At 33,000 rpm the lower ball bearing of a turbomolecular pump, 28 mm outside and 8 mm wide, needs a seat that floats on two O-rings (39.5 mm inside, 2 mm cord) and passes on the axial preload. The seat slides in the base's 43 mm bore; measured down from the shoulder that ends this bore, the bearing's faces lie at 5.4 and 13.4 mm and a cap begins at 18.4 mm. Against the same shoulder stands a wave spring, 29.5 x 24.5 mm, 7.1 mm high when free and 3.5 mm in place, at 25 N/mm; the rotor may lift by no more than 0.4 mm, only the bearing's outer ring (22 mm inside at its upper face) may be touched, and a workshop must be able to draw the seat out from below, with 400 built a year.

The spring pushes with 25 x (7.1 - 3.5) = 90 N, and this cup hands that force to the bearing's outer ring through a lip with a 23 mm bore, clear of the inner ring.

It is turned from stainless 304, and the bearing's seat is ground to 28.004 mm. For each 10 °C of warming, an aluminium seat would loosen on the steel ring by about 0.004 mm, as much as the whole play; 304 loosens by about half that.

The outside is 42.8 mm, so the cup has 0.1 mm all round to move on its O-rings. Their grooves lie 6 mm apart, which keeps the cup from tipping. Each squeezes its 2 mm cord to (43 - 39.5) / 2 = 1.75 mm.

The spring sits in a recess 30 mm across and 3.1 mm deep. The rim round it stops 0.4 mm short of the base's shoulder and so limits the lift. Two M3 threads in the lower face take a puller.

The model, in OpenSCAD:

```openscad
// Lower sleeve, drawn upside down: z = 0 is its upper face, 0.4 below the base's shoulder, and z runs downward in the pump.

$fn = 96;

eps = 0.01;

EDGE = 0.5;
PITCH = 0.5;    // M3
TAP_DEPTH = 6;
BOTTOM_OUTSIDE = 28;
BOTTOM_WIDE = 8;
RACE_PLAY = 0.004;
SEAT_D = 43;
SLEEVE_LIP = 5;
SLEEVE_PLAY = 0.2;
PULLER_PCD = 34;
DAMPER_W = 2.5;
DAMPER_ROOT = 39.5;
DAMPER_IN = 3.5;
WAVE_H = 3.5;
WAVE_SEAT = 30;
LIFT = 0.4;
RUN_OUT = 0.9;


// A body of revolution about z, through corners [diameter, height].
module turned(corners) {
    rotate_extrude()
        polygon([for (c = corners) [c[0] / 2, c[1]]]);
}

module ring(outside, bore, high, z = 0) {
    turned([[bore, z], [outside, z], [outside, z + high], [bore, z + high]]);
}

// A blind thread down from the origin, drilled two pitches deeper.
module tapped(size, pitch, depth) {
    translate([0, 0, -depth])
        cylinder(d = size, h = depth + eps);
    translate([0, 0, -depth - 2 * pitch])
        cylinder(d = size - pitch, h = depth + 2 * pitch + eps);
}

function damper_heights(wide) = [DAMPER_IN, SLEEVE_LIP + wide - DAMPER_IN];

// A cup that floats in its seat on two O-rings; the preload holds the outer ring on its lip.
module bearing_sleeve(bearing_outside, wide) {
    outside = SEAT_D - SLEEVE_PLAY;
    lip = bearing_outside - SLEEVE_LIP;
    high = SLEEVE_LIP + wide;
    bore = bearing_outside + RACE_PLAY;
    relief = bearing_outside + EDGE;

    difference() {
        turned([
            [lip, 0],
            [outside - 2 * EDGE, 0],
            [outside, EDGE],
            [outside, high],
            [bore + 2 * EDGE, high],
            [bore, high - EDGE],
            [bore, SLEEVE_LIP + RUN_OUT],
            [relief, SLEEVE_LIP + RUN_OUT],
            [relief, SLEEVE_LIP],
            [lip, SLEEVE_LIP]
        ]);
        for (z = damper_heights(wide))
            ring(outside + 1, DAMPER_ROOT, DAMPER_W, z - DAMPER_W / 2);
    }
}


difference() {
    bearing_sleeve(BOTTOM_OUTSIDE, BOTTOM_WIDE);

    // the spring's seat; its rim limits the rotor's lift
    translate([0, 0, -eps])
        cylinder(d = WAVE_SEAT, h = WAVE_H - LIFT + eps);

    // for a puller
    for (a = [0, 180])
        rotate([0, 0, a])
            translate([PULLER_PCD / 2, 0, SLEEVE_LIP + BOTTOM_WIDE])
                tapped(3, PITCH, TAP_DEPTH);
}
```
